A belt pulley drives a digging head's gear case through this shaft. All places are in mm, leftward from the inner face of the right-hand bearing.

- Right: bearing 6305 (25 × 62 × 17), from 0 to -17.
- A sliding pinion, bore 32, 51 long, with a 10 × 8 key. In mesh it lies from 68 to 119; out of mesh, 26 further left.
- Left: bearing 6206 (30 × 62 × 16), from 305 to 321.
- A seal sleeve, bore 30, from 321 to 341.
- A pulley hub, bore 28, from 341 to 397, with an 8 × 7 key. Hub, sleeve and bearing are clamped together from the end.
- Torque is up to 200 N m. The teeth then push with 7.1 kN at 80, and the belts pull about 3 kN at 381.
- The pinion runs in oil. 200 a year.

The bearings stand 321 mm apart, so bending counts for more than torque. At the pinion the teeth give about 455 N m and the belts at most 56 more. Through the keyway a 32 mm shaft has some 2,650 mm³, which makes about 190 MPa. Tempered 42CrMo4 takes that, and needs no hardening after turning.

Diameters fall from the middle toward both ends, so everything slides on from its own side. The middle is 36 mm. Its left step backs the 6206, and its right step, at 145 mm, meets the pinion at the end of its travel. The pinion's seat is 31.95 mm, to slide.

The pinion's keyway is 80 mm long, so the key drives the whole hub in mesh. The step to the pulley's seat lies 1 mm short of the hub, and the shaft ends 2 mm inside it, so an M10 end screw and washer clamp hub, sleeve and bearing, not the shaft.

The model, in build123d:

```python
"""Head shaft. It lies along z, which runs to the right; the right-hand bearing's inner face is at z = 23, so a place p mm leftward of it is at z = 23 - p."""

from build123d import *

SEAT = 0.01  # k5 under a bearing
SLIP = 0.05  # a sliding shaft under its bore
LEAD_IN = 0.8
B6206 = (30, 62, 16)
B6305 = (25, 62, 17)
SHOULDER_GAP = 1  # each hub is clamped on a seal sleeve and its bearing, so far short of the shaft's step
KEY_8 = (8, 7, 4)
KEY_10 = (10, 8, 5)
KEY_HEAD = 80
KEY_HUB = 50
END_TAP, END_TAP_DEPTH = 10, 26  # in the end of a shaft
HUB_D = 28
HUB_SEAT = 54
NECK_W = 21
COLLAR_W = 6
HEAD_FACE = 24
HEAD_BORE = 32
T_SEAT = 23
BOX_PAD = 240
X_MESH = -45
TOOL_SHIFT = 26
TRUNNION_BEARING = 42
X_TOOL_HUB, X_TOOL_BEARING = -318, -BOX_PAD - TRUNNION_BEARING


def steps(start, rows, lead=LEAD_IN):
    """The outline (r, z) of a row of (diameter, z where it ends), chamfered at both ends; a bore has a negative lead."""
    points, z = [], start
    for d, end in rows:
        points += [(d / 2, z), (d / 2, end)]
        z = end
    (r0, z0), (r1, z1) = points[0], points[-1]
    first = [(r0 - lead, z0), (r0, z0 + abs(lead))] if r0 and lead else points[:1]
    last = [(r1, z1 - abs(lead)), (r1 - lead, z1)] if r1 and lead else points[-1:]
    return first + points[1:-1] + last


def half_section(outside, bore=None):
    bore = bore or [(0, outside[0][1]), (0, outside[-1][1])]
    with BuildSketch(Plane.XZ) as section:
        Polygon(*outside, *bore[::-1], align=None)
    return section.sketch


def spindle(start, rows, bore=None, lead=LEAD_IN):
    """The half section of a stepped round piece; bore is one diameter, or rows like the outside's."""
    if isinstance(bore, (int, float)):
        bore = [(bore, rows[-1][1])]
    return half_section(steps(start, rows, lead), bore and steps(start, bore, -lead))


def tapped_ends(start, end, ends):
    """Bore rows for a shaft with a tapped hole at its "start", its "end" or both."""
    return [(END_TAP, start + END_TAP_DEPTH)] * ("start" in ends) + ([(0, end - END_TAP_DEPTH), (END_TAP, end)] if "end" in ends else [(0, end)])


def shaft_keyway(d, key, length, middle):
    with BuildPart() as way:
        with BuildSketch(Plane((round(d) / 2 - key[2], 0, middle), x_dir=(0, 0, 1), z_dir=(1, 0, 0))):
            SlotOverall(length, key[0])
        extrude(amount=key[1])
    return way.part


def shaft(start, rows, keyways=(), ends=()):
    """A stepped shaft along z, with keyways of (diameter, key, length, middle) and tapped ends."""
    with BuildPart() as bar:
        revolve(spindle(start, rows, tapped_ends(start, rows[-1][1], ends) if ends else None), Axis.Z)
        for keyway in keyways:
            add(shaft_keyway(*keyway), mode=Mode.SUBTRACT)
    return bar.part


BIG_JOURNAL = B6206[0] + SEAT
HUB_FIT = HUB_D - 0.03
SHOULDER_D = 36
X_TOOL_STOP = X_MESH - HEAD_FACE - NECK_W - COLLAR_W - TOOL_SHIFT
X_TOOL_KEY = X_TOOL_STOP + 4 + KEY_HEAD / 2
X_TOOL_HUB_KEY = X_TOOL_HUB - HUB_SEAT / 2
HEAD_KEYWAYS = [(HUB_D, KEY_8, KEY_HUB, X_TOOL_HUB_KEY), (HEAD_BORE, KEY_10, KEY_HEAD, X_TOOL_KEY)]

rows = [(HUB_FIT, X_TOOL_HUB + SHOULDER_GAP), (BIG_JOURNAL, X_TOOL_BEARING), (SHOULDER_D, X_TOOL_STOP), (HEAD_BORE - SLIP, T_SEAT), (B6305[0] + SEAT, T_SEAT + B6305[2])]

result = shaft(X_TOOL_HUB - HUB_SEAT, rows, HEAD_KEYWAYS, ["start"])
```
